A spray disc in glass-filled nylon 6, 72 mm across, throws liquid outward between 18 vanes. It needs a cover that closes the vanes from above, lets the liquid in at the middle and spins with it at 16,000 rpm.

The vane tops are the datum. They lie in one plane, are 1.2 mm thick and run from 15 to 33 mm radius; the cover will be welded to them. The disc's rim is notched, to 34.6 mm radius at the roots, and the tips of the notches must stay open. A fixed outlet, 4.6 mm across, lets the liquid fall from 8.2 mm above the datum, 9 mm off the axis. A fixed ring, 43 to 47 mm across, hangs 6 mm above the datum. The liquid's inlet, a fixed boss 16 mm across, lies level over the disc from 19 to 33 mm radius, its underside 5 mm above the datum.

Liquid must not splash out over the top. We make two for each drone, 100,000 a year.

Since the vanes are nylon and the joint is a weld, the cover is moulded in the same PA6-GF30.

Its underside is flat from 15 mm radius outward, so it meets every vane top along nearly its full length. It ends at 35 mm radius, just past the roots of the notches, and leaves their tips free to shed drops.

At the middle a collar rises 4.5 mm above the vanes. Its opening is 26 mm across, which clears the falling jet by 1.7 mm, and widens to 30 mm below. Liquid that climbs the wall is thus driven down and out to the vanes, not over the top. The collar stays 3.7 mm under the outlet.

The plate thins from 2.2 mm at the collar to 1.4 mm at the rim, where mass loads it most. It passes the fixed ring by 4 mm and the inlet boss by 2.9 mm. At 59 m/s the hoop stress stays under 5 MPa.

The model, in CadQuery:

```python
"""Upper disc, collar up. The vane tops, the brief's datum, lie at z = 5."""

import cadquery as cq

SPINNER_D = 72

cover = (
    cq.Workplane("XZ")
    .polyline([(15, 5), (SPINNER_D / 2 - 1, 5), (SPINNER_D / 2 - 1, 6.4), (16.4, 7.2), (14.6, 9.5), (13, 9.5)])
    .close()
    .revolve(360, (0, 0, 0), (0, 1, 0))
)

result = cover
```
